Stainless steel clamped to aluminium under sewage eats the aluminium. On our floating ball that happens where each thruster's stainless clamp closes on a lug of the hull. Please keep the two metals, and the screws, from touching.

Take the middle of the screw row as datum. Four M3 screws sit at ±7 and ±21 mm along the row, in 5.3 mm holes through the 4 mm thick lug. The lug's free edge is 5 mm to one side of the row and 62 mm long. The clamp's two tabs, one on each face, are 58 mm long and end 4.5 mm to the other side. You have up to 1 mm of thickness on each face.

The joint carries 23 N of thrust along the row, in both directions. There are two lugs per ball, so 80 faces a year.

One piece serves every face: a flat pad with four collars that enter the lug's holes. It is symmetrical about the middle of the row, so there is no left or right version.

The pad is 0.8 mm thick and 60 × 10.5 mm. It starts at the lug's free edge and stands 1 mm proud of the tab at both ends and at the far side, so the steel edge can't reach the aluminium.

The collars are 5 mm outside, for the 5.3 mm holes, and 3.4 mm inside, for the M3 screws. Each is 1.8 mm high. Two of them, one from each face, leave 0.4 mm between them in the 4 mm lug, so the pads seat before the collars meet.

PA12 insulates and stands constant wetting. Printing needs no mould for 80 small pieces a year, and with the collars upwards the pad lies flat.

The part in CadQuery (millimetres):

```python
"""Lug isolator. Lies on one face of a lug, with a collar in each of its holes.
y counts from the thruster's axis, so the middle of the screw row is at (0, 35.5); z = 0 is the lug's face, and the collars enter the lug toward +z."""

import cadquery as cq

CLEAR = {2: 2.4, 3: 3.4, 4: 4.5, 5: 5.5, 6: 6.6}
BAND_L = 58
TAB_TOP = 40
TAB_SCREW_Y, TAB_PITCH = 35.5, 14
LUG_T = 4
LUG_Y = 30.5
ISOLATOR_T = 0.8
ISOLATOR_COLLAR = 5
TAB_HOLES = [((k - 1.5) * TAB_PITCH, TAB_SCREW_Y) for k in range(4)]

isolator = (
    cq.Workplane("XY", origin=(0, LUG_Y, -ISOLATOR_T))
    .box(BAND_L + 2, TAB_TOP + 1 - LUG_Y, ISOLATOR_T, centered=(True, False, False))
    .edges("|Z")
    .fillet(2)
)
collars = (
    cq.Workplane("XY")
    .pushPoints(TAB_HOLES)
    .circle(ISOLATOR_COLLAR / 2)
    .extrude(LUG_T / 2 - 0.2)
)
holes = (
    cq.Workplane("XY")
    .pushPoints(TAB_HOLES)
    .circle(CLEAR[3] / 2)
    .extrude(LUG_T, both=True)
)

result = isolator.union(collars).cut(holes)
```
